A small motor turns the robot's laser scanner through a round belt. Your part is the pulley on the motor's shaft.

The motor runs at 2,000 rpm under load and gives 0.6 mN m; the scanner should turn at about 330 rpm. The belt is polyurethane, 1.5 mm thick, and runs on a drum of 62.6 mm whose axis is 52.6 mm from the motor's. The shaft is 2 mm in diameter with a flat, 1.5 mm across it. Measured from the belt's middle plane, the flat begins 3 mm below and the shaft ends 2 mm above. Fixed parts lie 3 mm below that plane and 3 mm above it.

It must run quietly for years without creeping round on the shaft, and be pushed on by a simple press. One goes into each robot, a million a year.

The speeds ask for 2,000 / 330 = 6.1:1. Measured at the belt's middle, the drum is 64.1 mm, so the pulley must be 10.5 mm there, or 9 mm at the bottom of its groove.

The torque is tiny: 0.6 mN m on a 5.25 mm radius is 0.11 N of belt pull. Moulded acetal carries that easily, and a plain push fit will do. The bore copies the shaft's D shape and is 0.04 mm tighter, so the flat takes the torque and the fit keeps the pulley in place.

The groove has a round bottom of 0.8 mm radius for the belt's 0.75 mm radius and opens outward, so the belt finds its seat. Flanges 11.6 mm across stand beside it. The pulley is 3.8 mm wide, which leaves 1.1 mm to the fixed parts on each side. The mould parts across the groove, and a side pin forms the bore.

The part in build123d (millimetres):

```python
"""Pulley."""

import math
from build123d import *

def polar(radius, angle, centre=(0, 0)):
    return centre[0] + radius * math.cos(math.radians(angle)), centre[1] + radius * math.sin(math.radians(angle))


def heading(a, b):
    return math.degrees(math.atan2(b[1] - a[1], b[0] - a[0]))


PRESS = 0.04
MOTOR_SHAFT = 2
SHAFT_FLAT = 1.5
PULLEY_D = 9


def oblong(x0, x1, y0, y1, r=0, grow=0):
    (x0, x1), (y0, y1) = sorted((x0, x1)), sorted((y0, y1))
    with BuildSketch() as sketch:
        with Locations(((x0 + x1) / 2, (y0 + y1) / 2)):
            if r:
                RectangleRounded(x1 - x0 + 2 * grow, y1 - y0 + 2 * grow, r)
            else:
                Rectangle(x1 - x0 + 2 * grow, y1 - y0 + 2 * grow)
    return sketch.sketch


def hull(circles, grow=0):
    """The outline of a belt laid round circles (x, y, radius)."""
    circles, chain = [(x, y, r + grow) for x, y, r in circles], []
    for step in range(360):
        u, v = polar(1, step + 0.5)
        far = max(circles, key=lambda c: c[0] * u + c[1] * v + c[2])
        if far not in chain[-1:]:
            chain.append(far)
    chain = chain[:-1] if chain[0] == chain[-1] else chain
    runs = list(zip(chain, chain[1:] + chain[:1]))
    normals = [heading(a, b) - math.degrees(math.acos((a[2] - b[2]) / math.dist(a[:2], b[:2]))) for a, b in runs]
    with BuildSketch() as sketch:
        with BuildLine():
            for k, (a, b) in enumerate(runs):
                CenterArc(a[:2], a[2], normals[k - 1], (normals[k] - normals[k - 1]) % 360)
                Line(polar(a[2], normals[k], a), polar(b[2], normals[k], b))
        make_face()
    return sketch.sketch


def prism(sketch, start, end, draft=0, on=Plane.XY):
    """The sketch drawn from start to end along the plane's normal, narrowing by draft as it goes."""
    with BuildPart() as solid:
        extrude(sketch, abs(end - start), taper=draft)
    part = solid.part if solid.part.center().Z * (end - start) > 0 else solid.part.mirror(Plane.XY)
    return on.offset(start).location * part


def pocket(*args, **words):
    add(prism(*args, **words), mode=Mode.SUBTRACT)


def shaft_section(tight=0):
    """The D-cut end of a motor's shaft."""
    with BuildSketch() as sketch:
        Circle((MOTOR_SHAFT - tight) / 2)
        add(oblong(SHAFT_FLAT - (MOTOR_SHAFT + tight) / 2, MOTOR_SHAFT, -MOTOR_SHAFT, MOTOR_SHAFT), mode=Mode.SUBTRACT)
    return sketch.sketch


with BuildPart() as pulley:
    with BuildSketch(Plane.XZ):
        add(oblong(0, PULLEY_D / 2 + 1.3, -1.9, 1.9))
        add(hull([(PULLEY_D / 2 + 0.8, 0, 0.8), (PULLEY_D, 0, 1.4)]), mode=Mode.SUBTRACT)
    revolve(axis=Axis.Z)
    pocket(shaft_section(PRESS), -2, 2)

result = pulley.part
```
